A housing beside the nose of a small camera drone. It holds one end of the camera's tilt axis.

- Datum: x from the drone's middle, y toward the tail, z up from the belly. Tilt axis: y -139, z 29.
- Bearing block: fills x 16.9 to 23.6, z 21.8 to 34.8, back to y -134. A foot 1.2 thick ends at x 23.6 and reaches down to z 18.7.
- Roof: comes down on top at z 37, reaching y -153.1 and x 34.4. It has two screws, 1.7 x 6, at (21, -129) and (21, -120.5), with seats at z 34.6. Its ribs reach down to z 34.9 over the bearing block, where they close the opening above it, and to z 35.6 over the servo's place.
- The body's front wall is at y -115.7; the camera swings inside x 16.3.
- A camera lead leaves rearward near x 28, z 27.
- The drawing is also mirrored for the opposite side, where it houses a servo: x 24.8 to 32.4, y -144.5 to -122, z 22.5 to 35.5, 50 mNm.
- Sun and drizzle; 2,000 of this hand a year.

Everything inside goes in from above and the roof then shuts it in, so the cheek is an open-topped box. It is moulded in ASA for the sunlight, with 1 mm walls, and all its ribs draw upward.

The inner wall is cut away where the bearing block sits. Two ribs form a groove 1.4 wide for the block's 1.2 foot, which fixes the block across the drone without a screw.

Two cross ribs end at z 22.5 as a bed for the servo, and a third stands 0.15 mm behind it as an end stop. They are idle on this side, but keep both hands to one drawing.

Two 3.6 mm bosses rise from the floor to z 34.6 and take the roof's screws in pilots 8 mm deep. A notch 4 mm wide in the rear wall is open at the top, so the lead is laid in with its plug on. The front face leans forward to y -152.3, under the roof's edge.

CAD program (CadQuery, mm):

```python
"""Left cheek."""

import math
import cadquery as cq

WALL = 1.0
RIB = 0.9
DRAFT = 0.6
LEAN = math.tan(math.radians(DRAFT))
CEILING_Z = 37
CHEEK_X, CHEEK_Z, CHEEK_REAR_Y = (16.7, 34.4), 17.5, -115.9
CHEEK_FOOT_Y, CHEEK_BROW_Y, CHEEK_R, CHEEK_EAVE = -145.7, -152.3, 1.5, 0.8
CHEEK_BEAD, CHEEK_BEAD_Z, EAVE_R = 1.1, 19.2, 2  # the eave rounds the corner, and runs on down the outer edge of the face
CHEEK_BLEND = 1.3  # along the lower outer edge
RECESS_X, RECESS_Z = 23.6, (21.8, 34.8)
CHEEK_SCREWS, CHEEK_WELL_Z = [(21, -129), (21, -120.5)], 34.6
CHEEK_CABLE = (28, 26.5, 4)  # x, z and width of the cable notch
PIVOT_Y = -139
BLOCK_HALF = 5
SERVO_X, SERVO_Y, SERVO_Z = (24.8, 32.4), (-144.5, -122), (22.5, 35.5)
SMALL_PILOT = 1.35
SMALL_BOSS = 3.6


def polar(radius, angle, x=0, y=0):
    return x + radius * math.cos(math.radians(angle)), y + radius * math.sin(math.radians(angle))


def cheek_face_y(z):
    return CHEEK_FOOT_Y + (CHEEK_BROW_Y - CHEEK_FOOT_Y) * (z - CHEEK_Z) / (CEILING_Z - CHEEK_Z)


def oblong(x0, x1, y0, y1, z, r=0.0):
    """A level rectangle at height z, with corners of radius r."""
    wire = cq.Workplane("XY", origin=((x0 + x1) / 2, (y0 + y1) / 2, z)).rect(abs(x1 - x0), abs(y1 - y0)).val()
    return wire.fillet2D(r, wire.Vertices()) if r else wire


def loft(sections):
    return cq.Workplane(obj=cq.Solid.makeLoft(sections, True))


def rib(x0, x1, y0, y1, tip, root):
    """A drafted rib or notch: x0..x1 by y0..y1 at height tip, growing toward height root."""
    g = abs(root - tip) * LEAN
    return loft([oblong(x0, x1, y0, y1, tip), oblong(x0 - g, x1 + g, y0 - g, y1 + g, root)])


def cones(spots, r0, r1, z0, z1):
    """Upright cones: radius r0 at height z0, r1 at the greater height z1."""
    cone = cq.Solid.makeCone(r0, r1, z1 - z0)
    return cq.Workplane("XY", origin=(0, 0, z0)).pushPoints(spots).eachpoint(lambda loc: cone.moved(loc), True)


def posts(spots, d, tip, root):
    """Drafted posts or cored holes: diameter d at height tip, growing toward height root."""
    radii = (d / 2, d / 2 + abs(root - tip) * LEAN)
    return cones(spots, *(radii if tip < root else radii[::-1]), min(tip, root), max(tip, root))


def pilots(spots, d, mouth, floor, lead_in=0.3):
    """Cored holes for screws or inserts, with a lead-in."""
    holes = posts(spots, d - (mouth - floor) * LEAN, floor, mouth)
    return holes.union(cones(spots, d / 2 - lead_in / 3, d / 2 + lead_in, mouth - 0.4, mouth))


def cheek_sections(inset):
    x0, x1 = CHEEK_X[0] + inset, CHEEK_X[1] - inset
    rows = [(CHEEK_Z + inset, CHEEK_BLEND - 0.4 * inset), (CHEEK_Z + CHEEK_BLEND + 0.6 * inset, 0), (CEILING_Z, 0)]
    return [oblong(x0 + (CEILING_Z - z) * LEAN + 0.1 * edge, x1 - (CEILING_Z - z) * LEAN - edge, cheek_face_y(z) + 1.06 * inset,
                   CHEEK_REAR_Y - inset - (CEILING_Z - z) * LEAN, z, CHEEK_R - inset) for z, edge in rows]


def make_cheek_left():
    x0, x1 = CHEEK_X
    floor = CHEEK_Z + WALL - 0.3
    x, z, width = CHEEK_CABLE

    inner, blend = x1 - CHEEK_BEAD, [polar(EAVE_R, a, x1 - CHEEK_BEAD - EAVE_R - 0.2, CEILING_Z - EAVE_R + 0.2) for a in (5, 35, 65)]
    outline = (
        cq.Workplane("XZ")
        .moveTo(*blend[0])
        .threePointArc(blend[1], blend[2])
        .lineTo(x1, blend[2][1])
        .lineTo(x1, CHEEK_BEAD_Z)
        .lineTo(inner, CHEEK_BEAD_Z)
        .close()
        .extrude(-2 * CHEEK_BROW_Y)
    )
    bead = loft([oblong(RECESS_X, x1 - (CEILING_Z - z) * LEAN - 0.02, cheek_face_y(z) - proud, cheek_face_y(z) + 2 * EAVE_R, z, EAVE_R)
                 for z, proud in ((CHEEK_BEAD_Z, 0.5), (CEILING_Z, CHEEK_EAVE - 0.05))]).intersect(outline)

    cheek = loft(cheek_sections(0)).union(bead).cut(loft(cheek_sections(WALL)))
    # Groove for the pivot block's foot, and the servo's bed and end stop
    for x_rib in (RECESS_X - 1.3 - RIB, RECESS_X + 0.1):
        cheek = cheek.union(rib(x_rib, x_rib + RIB, CHEEK_FOOT_Y + 0.4, PIVOT_Y + BLOCK_HALF, RECESS_Z[0] - 0.05, floor))
    for y in (SERVO_Y[0] + 4, SERVO_Y[1] - 4):
        cheek = cheek.union(rib(RECESS_X + 0.6, x1 - WALL, y, y + RIB, SERVO_Z[0], floor))
    return (
        cheek
        .union(rib(SERVO_X[0], x1 - WALL, SERVO_Y[1] + 0.15, SERVO_Y[1] + 0.15 + RIB, SERVO_Z[0] + 2.5, floor))
        .union(posts(CHEEK_SCREWS, SMALL_BOSS, CHEEK_WELL_Z, floor))
        .cut(pilots(CHEEK_SCREWS, SMALL_PILOT, CHEEK_WELL_Z, CHEEK_WELL_Z - 8))
        .cut(rib(x0 - 1, RECESS_X + 0.05, CHEEK_BROW_Y - 1, PIVOT_Y + BLOCK_HALF + 0.05, RECESS_Z[0] - 0.05, CEILING_Z))
        .cut(rib(x - width / 2, x + width / 2, CHEEK_REAR_Y - 2, CHEEK_REAR_Y + 1, z - width / 2, CEILING_Z))
    )


result = make_cheek_left()
```
